This part carries the magnetic flux through the rotor of a two-pole, 50 Hz, 4 kW induction motor and holds the rotor's conductors.
- It turns at about 2,880 rpm inside a stator bore of 86 mm, 120 mm long, with 24 slots. The radial gap must be 0.35 to 0.5 mm.
- It sits on a shaft seat of 36.06 mm diameter and 120 mm length, against a 39 mm collar, and must pass on torque peaks of 40 N m.
- The conductors are aluminium, cast through the core in place. Together they need at least 1,400 mm² of section. End rings join them on both faces, between radii 20 and 41.9 mm.
- Melt must not escape at the rim.
- Torque should be even, without the rotor locking to the stator's teeth at the start.
- Yearly need: 20,000.

Flux in the core changes all the time, so a solid body would heat up with eddy currents. I stack 0.5 mm sheets of electrical steel, stamped and interlocked, to 120 mm.

The outside is 85.2 mm, a gap of 0.4 mm. The 36 mm bore is 0.06 mm tight on the shaft. At 40 N m the seat needs only 1.6 MPa of pressure at a friction of 0.1, so the core is shrunk on without a key.

There are 20 slots, a different number from the stator's 24, so the teeth never all line up. The stack is twisted by 15°, one stator slot, which evens out the pull.

Each slot is pear-shaped, 78 mm² in section, or 1,560 mm² in all. The taper leaves teeth of about 5.5 mm all along the slots' straight sides. The slots stay closed by a 0.8 mm bridge at the rim, which holds the melt and is still over one and a half sheets wide for the punch.

The model, in build123d:

```python
"""Rotor core."""

from build123d import *

CORE_L = 120
STATOR_BORE = 86
AIR_GAP = 0.4
ROTOR_BORE = 36
ROTOR_OD = STATOR_BORE - 2 * AIR_GAP
BARS, SKEW, BAR_IN, BAR_IN_R, BAR_OUT, BAR_OUT_R = 20, 15, 26, 1.35, 38.5, 3.3


def outline(*points):
    """A polygon; a third number rounds that corner."""
    with BuildSketch() as sketch:
        with BuildLine():
            Polyline(*[p[:2] for p in points], close=True)
        make_face()
        for u, v, radius in (p for p in points if len(p) == 3):
            fillet(sketch.vertices().sort_by_distance((u, v, 0))[0], radius)
    return sketch.sketch


def turned(*points):
    """A body of revolution about z, from (radius, z) corners."""
    with BuildPart() as body:
        with BuildSketch(Plane.XZ):
            add(outline(*points))
        revolve(axis=Axis.Z)
    return body.part


def ring(bore, outside, height):
    return turned((bore / 2, 0), (outside / 2, 0), (outside / 2, height), (bore / 2, height))


def rotor_bars():
    """Pear-shaped bars, skewed by one stator slot."""
    with BuildSketch() as section:
        with BuildLine():
            outer = ThreePointArc((BAR_OUT, -BAR_OUT_R), (BAR_OUT + BAR_OUT_R, 0), (BAR_OUT, BAR_OUT_R))
            inner = ThreePointArc((BAR_IN, BAR_IN_R), (BAR_IN - BAR_IN_R, 0), (BAR_IN, -BAR_IN_R))
            Line(outer @ 1, inner @ 0)
            Line(inner @ 1, outer @ 0)
        make_face()
    bar = Solid.extrude_linear_with_rotation(section.face(), (0, 0, 0), (0, 0, CORE_L), SKEW)
    return [Rot(0, 0, 360 * k / BARS) * bar for k in range(BARS)]


stock = 0

with BuildPart() as core:
    add(ring(ROTOR_BORE - 2 * stock, ROTOR_OD + 2 * stock, CORE_L))
    add(rotor_bars(), mode=Mode.SUBTRACT)

result = core.part
```
